- At one corner of a cooler's mounting frame, this part keeps a loose nut captive and carries a wire latch. Origin: nut axis on the pocket floor; x to the frame's end, y to its side, z up.
- Pocket: x from −9.85, open at the end (floor stops at 6.35, or at 3.05 below y −3.6), y −11.6 to 8.8. Floor 4 mm thick, may be pierced, flat below. A rib, 1.4 mm high, stands at x 0 to 3.05, y −9.1 to −8.15.
- Nut: flange 10.6 × 2.8 mm, barrel 8.8 mm. It turns freely, rises 4 mm on its stud plus one 0.7 mm pitch, and is replaced from above.
- Wire, 1.5 mm: pivot along x at y −7.3, z 0.85; tip at y −6.8, z 3.4; outer leg from (6.7, −6.8, 3.4) to (8, 10.4, 15.8) when locked. It swings 30° inward and must stay at either end.
- The latch can prise the part up with 25 N.
- 60 °C, UL 94 V-0; 3,000 a year.

So many small features in one piece call for moulding, in flame-retardant PA6. The collar's bore is 11.2 mm, 0.3 mm a side round the flange. Four lugs start at z = 7.8, which gives the nut 5 mm of float, and overlap its flange by 0.4 mm. A cone above them opens to 10.7 mm for a spare nut.

The wire's pivot lies in a 1.7 mm groove, open below so that the pocket floor closes it, with a gap in its lip for the rib. A 1.8 mm slot guides the tip. A sloping ledge under the outer leg stops the locked loop, and a dome of 2.8 mm radius makes the outer leg spring 0.7 mm aside as it passes, which holds it at either end. One slide forms dome and slot.

Three 2.4 mm posts go through the floor and are heat staked into flush 4.6 mm heads. The wire lifts the part at y −7.3, beyond all three, and so tilts it about the base's far edge at y 7.9. The nearest post, at y −4.5, then takes 25 × 15.2 / 12.4 = 31 N, which even alone it bears at 6.8 MPa.

The model, in CadQuery:

```python
"""Retainer right."""

import cadquery as cq
from math import acos, cos, degrees, hypot, radians, sin, sqrt, tan

FLOOR = 4  # metal under the nuts
DRAFT, BLEND = 0.5, 0.3
BORE_R, COLLAR_R, COLLAR_H = 5.6, 6.9, 9.2
BASE_IN, BASE_OUT, BASE_NEAR, BASE_FAR, BASE_H, BASE_R, BASE_CUT = -7.7, 5.7, 1.3, 7.9, 3, 1, 2
BLOCK_IN, BLOCK_OUT, BLOCK_FACE, BLOCK_EDGE_H, BEVEL_FROM = -6.3, 4.8, -9.1, 7, -6.9
FINGER_FROM, ARC, RAMP_FROM = 120, (41, 101), 60  # collar segments, in degrees
SILL_R, SILL_H = 6.3, 1.2  # closes the collar at its open side
LUGS, LUG_TIP_R, LUG_H = [(125, 145), (160, 177), (305, 325), (340, 357)], 4.9, 1.4
LUG_LEAD_W, LUG_LEAD_H = 0.45, 0.9  # lead-in for a spare nut, which is pressed in from above
CHEEK = [(BLOCK_OUT, -5.6), (5.7, -4), (6.4, 0)]
PIP_Y, PIP_Z, PIP_R = -3.6, 8.3, 2.8
LEDGE_X, LEDGE_NEAR = 7.6, -1.5
HEEL_X, HEEL_H, HEEL_Y = -6.65, 4, (-4.8, -2.6)  # takes the detent's thrust, and has a ledge for the inner leg
RECESS = [(-0.8, -10), (-0.8, -6.6), (-2.8, -6.6), (-5, -5.4), (-5.4, -5.8), (-5.4, -10)]
RECESS_FLOOR = 3
SIGHT_X, SIGHT_L, SIGHT_W = (1.5, -2), 2.2, 1.2  # windows over the wire's tip and pivot
HAND_DOTS, DOT_D, DOT_DEPTH = [(3, 6.9), (4.6, 6.8)], 1, 1.5  # two on the right hand, one on the left
MARKS, MARK_D, MARK_DEPTH = [(3.3, -5.9, COLLAR_H), (-5, -4.2, COLLAR_H), (-4.3, -7.8, RECESS_FLOOR)], 1.3, 0.2
DISH_AT, DISH_D, DISH_DEPTH = (-5.8, 6.1), 2.3, 1.2
POSTS, POST_D, HEAD_D = [DISH_AT, (2.2, 6.5), (-5.2, -4.5)], 2.4, 4.6  # heat staked flush into countersinks
GROOVE_W, BEARING_X = 1.7, (-5.6, 3.4)  # the pivot's groove
MOUTH_W, MOUTH_H = 2.3, 2.7  # room for the pivot's bends
SLOT_X, SLOT_W = 0.2, 1.8  # guides the wire's tip
RIB_X = 0
RIB_PLAY, RIB_DRAFT = 0.3, 3  # its gap in the groove's lip
WIRE_D, BEND_R = 1.5, 2.25
PIVOT_Y, PIVOT_Z = -7.3, GROOVE_W / 2
TIP_Y, TIP_Z = -6.8, 3.4
FOOT_Z = -10  # plumb under the pivot, so that the catch's pull cannot turn the wire
WIRE = [
    ((2, TIP_Y, TIP_Z), 0),  # tip
    ((6.7, TIP_Y, TIP_Z), BEND_R),  # outer leg, which presses on the pip
    ((8, 10.4, 15.8), 5.8),  # finger bar
    ((-6.8, 9.4, 15.2), BEND_R),  # inner leg
    ((-7.1, 4.5, 10.8), 10),  # its slight set
    ((-7.5, PIVOT_Y, PIVOT_Z), BEND_R),  # pivot
    ((5.4, PIVOT_Y, PIVOT_Z), BEND_R),  # leg through the notch
    ((4.3, PIVOT_Y, FOOT_Z), BEND_R),  # foot, which swings under the bolster plate's catch
    ((8.5, PIVOT_Y, FOOT_Z), 0),
]
# position and direction of each leg
OUTER_LEG, INNER_LEG = (
    (cq.Vector(*WIRE[a][0]), (cq.Vector(*WIRE[b][0]) - cq.Vector(*WIRE[a][0])).normalized())
    for a, b in ((1, 2), (5, 4))
)
LIP_Y = PIVOT_Y - GROOVE_W / 2
LUG_Z = COLLAR_H - LUG_H
HEAD_H = (HEAD_D - POST_D) / 2


def polar(radius, angle):
    return (radius * cos(radians(angle)), radius * sin(radians(angle)))


def span(x0, x1, y0, y1):
    """Corners of a rectangle between these limits."""
    return [(x0, y0), (x1, y0), (x1, y1), (x0, y1)]


def wedge(start, end):
    """Corners of a wedge about the nut's axis that reaches past the collar."""
    return [(0, 0), *(polar(2 * COLLAR_R, a) for a in (start, (start + end) / 2, end))]


def prism(points, height, taper=None):
    """A polygon raised from the pocket floor."""
    return cq.Workplane().polyline(points).close().extrude(height, taper=taper)


def along(leg):
    """The plane through a leg of the loop that is parallel to the pivot; its y runs up the leg."""
    position, direction = leg
    return cq.Plane(origin=position, xDir=(1, 0, 0), normal=cq.Vector(1, 0, 0).cross(direction))


def bore():
    """The room in which the nut's flange floats, up to the lugs."""
    return cq.Workplane().circle(BORE_R).extrude(LUG_Z, taper=DRAFT)


def pivot_groove():
    """Open underneath, where the pocket floor closes it; both mouths clear the wire's bends, and the lip has a gap for the frame's rib."""
    groove = prism(span(*BEARING_X, LIP_Y, LIP_Y + GROOVE_W), GROOVE_W)
    for x, height in (((BEARING_X[1], BLOCK_OUT), GROOVE_W), ((HEEL_X, BEARING_X[0]), MOUTH_H)):
        groove = groove.union(prism(span(*x, LIP_Y, LIP_Y + MOUTH_W), height))
    gap = span(RIB_X - RIB_PLAY, BEARING_X[1], BLOCK_FACE - RIB_PLAY, PIVOT_Y)
    return groove.union(prism(gap, GROOVE_W, RIB_DRAFT))


def tip_slot():
    """Open toward the block's face and its outer side."""
    return (
        cq.Workplane("YZ", origin=(SLOT_X, BLOCK_FACE, TIP_Z))
        .slot2D(2 * (TIP_Y - BLOCK_FACE) + SLOT_W, SLOT_W)
        .extrude(CHEEK[1][0] - SLOT_X)
    )


def pip():
    """The locked leg lies against the dome's lower flank, the unlocked leg against its upper flank."""
    position, direction = OUTER_LEG
    at = along(OUTER_LEG).toLocalCoords(cq.Vector(0, PIP_Y, PIP_Z))
    leg_x = position.x + at.y * direction.x
    center = (leg_x - sqrt((PIP_R + WIRE_D / 2) ** 2 - at.z**2), PIP_Y, PIP_Z)
    dome = cq.Workplane(cq.Plane(origin=center, xDir=(-1, 0, 0), normal=(0, 0, 1))).sphere(PIP_R)
    limits = cq.Workplane(origin=(0, CHEEK[0][1], 0)).box(2 * COLLAR_R, COLLAR_R, COLLAR_H, centered=False)
    return dome.intersect(limits)


def retainer(right):
    """A retainer without its posts."""
    base = prism(
        [(0, 0), polar(BASE_OUT / cos(radians(ARC[0])), ARC[0]), (BASE_OUT, BASE_FAR),
         (BASE_IN, BASE_FAR), (BASE_IN, BASE_NEAR), (0, BASE_NEAR)],
        BASE_H,
    )
    base = base.edges("|Z").edges(">Y").edges("<X").fillet(BASE_R)
    outer_corner = base.edges("|Z").edges(">Y").edges(">X")
    body = outer_corner.fillet(BASE_R) if right else outer_corner.chamfer(BASE_CUT)

    sill = cq.Workplane().circle(SILL_R).extrude(SILL_H)
    body = body.union(sill.intersect(prism(span(-BORE_R, COLLAR_R, LEDGE_NEAR / 2, COLLAR_R), SILL_H)))

    # free segment of the collar, which keeps the loose nut upright and ramps down toward the open side
    arc = (
        cq.Workplane()
        .moveTo(0, 0)
        .lineTo(*polar(COLLAR_R, ARC[0]))
        .threePointArc(polar(COLLAR_R, sum(ARC) / 2), polar(COLLAR_R, ARC[1]))
        .close()
        .extrude(COLLAR_H, taper=DRAFT)
    )
    ramp = cq.Plane(
        origin=(0, 0, COLLAR_H), xDir=(*polar(1, RAMP_FROM), 0), normal=(*polar(1, RAMP_FROM - 90), 1)
    )
    body = body.union(arc.cut(cq.Workplane(ramp).rect(6 * COLLAR_R, 6 * COLLAR_R).extrude(3 * COLLAR_R)))

    # block, cheek and the collar's finger
    finger_to = degrees(acos(BLOCK_IN / COLLAR_R))
    outline = (
        cq.Workplane()
        .moveTo(BLOCK_IN, BLOCK_FACE)
        .lineTo(BLOCK_OUT, BLOCK_FACE)
        .lineTo(*CHEEK[0])
        .lineTo(*CHEEK[1])
        .lineTo(*CHEEK[2])
        .lineTo(0, 0)
        .lineTo(*polar(COLLAR_R, FINGER_FROM))
        .threePointArc(polar(COLLAR_R, (FINGER_FROM + finger_to) / 2), polar(COLLAR_R, finger_to))
        .close()
    )
    block_corners = cq.selectors.BoxSelector(
        (BLOCK_IN - 1, BLOCK_FACE - 1, -1), (BLOCK_OUT + 1, CHEEK[1][1] - BLEND, 1)
    )
    block = cq.Sketch().face(outline.val()).vertices(block_corners).fillet(BLEND)
    body = body.union(cq.Workplane().placeSketch(block).extrude(COLLAR_H, taper=DRAFT))
    bevel = (  # bevel along the block
        cq.Workplane("YZ")
        .polyline([(BEVEL_FROM, COLLAR_H), (BLOCK_FACE, COLLAR_H), (BLOCK_FACE, BLOCK_EDGE_H)])
        .close()
        .extrude(COLLAR_R, both=True)
    )
    body = body.cut(bevel)

    # heel
    body = body.union(prism(span(HEEL_X, BEARING_X[0], PIVOT_Y, HEEL_Y[1]), HEEL_H, DRAFT))
    # ledges, on whose sloping tops the locked loop lies
    for leg, plan in (
        (OUTER_LEG, span(BLOCK_OUT, LEDGE_X, LEDGE_NEAR, 0)),
        (INNER_LEG, span(BASE_IN, BEARING_X[0], *HEEL_Y)),
    ):
        above = (
            cq.Workplane(along(leg))
            .workplane(offset=-WIRE_D / 2)
            .rect(6 * COLLAR_R, 6 * COLLAR_R)
            .extrude(3 * COLLAR_R)
        )
        body = body.union(prism(plan, COLLAR_H, DRAFT).cut(above))
    body = body.union(pip())

    body = body.cut(bore())
    # the bore's mouth, less the four lugs
    mouth = cq.Workplane().circle(BORE_R - LUG_Z * tan(radians(DRAFT))).extrude(LUG_H)
    tips = cq.Workplane().circle(LUG_TIP_R).extrude(LUG_H)
    for lug in LUGS:
        mouth = mouth.cut(prism(wedge(*lug), LUG_H).cut(tips))
    mouth = (
        mouth.edges("|Z")
        .filter(lambda e: hypot(e.Center().x, e.Center().y) < LUG_TIP_R + 0.01)
        .fillet(BLEND)
    )
    body = body.cut(mouth.translate((0, 0, LUG_Z)))
    body = body.cut(
        cq.Workplane(
            obj=cq.Solid.makeCone(
                LUG_TIP_R, LUG_TIP_R + LUG_LEAD_W, LUG_LEAD_H, pnt=cq.Vector(0, 0, COLLAR_H - LUG_LEAD_H)
            )
        )
    )

    recess = cq.Sketch().polygon([*RECESS, RECESS[0]]).vertices().fillet(BLEND)
    body = body.cut(
        cq.Workplane(origin=(0, 0, RECESS_FLOOR)).placeSketch(recess).extrude(COLLAR_H, taper=-DRAFT)
    )
    sight = cq.Sketch().rect(SIGHT_L, SIGHT_W).vertices().fillet(BLEND)
    for x, z in zip(SIGHT_X, (TIP_Z, PIVOT_Z)):
        body = body.cut(
            cq.Workplane(origin=(x, PIVOT_Y, z)).placeSketch(sight).extrude(COLLAR_H, taper=-DRAFT)
        )
    body = body.cut(pivot_groove()).cut(tip_slot())

    base_top = (0, 0, BASE_H)
    body = body.cut(
        cq.Workplane(origin=base_top).pushPoints([DISH_AT]).circle(DISH_D / 2).extrude(-DISH_DEPTH)
    )
    body = body.cut(
        cq.Workplane(origin=base_top)
        .pushPoints(HAND_DOTS[: 2 if right else 1])
        .circle(DOT_D / 2)
        .extrude(-DOT_DEPTH)
    )
    for at in MARKS:
        body = body.cut(cq.Workplane(origin=at).circle(MARK_D / 2).extrude(-MARK_DEPTH))
    return body


right = True

post = (
    cq.Workplane("XZ")
    .polyline([(0, -FLOOR), (HEAD_D / 2, -FLOOR), (POST_D / 2, HEAD_H - FLOOR), (POST_D / 2, 0), (0, 0)])
    .close()
    .revolve(360, (0, 0, 0), (0, 1, 0))
)

whole = retainer(right)
for x, y in POSTS:
    whole = whole.union(post.translate((x, y, 0)))

result = whole
```
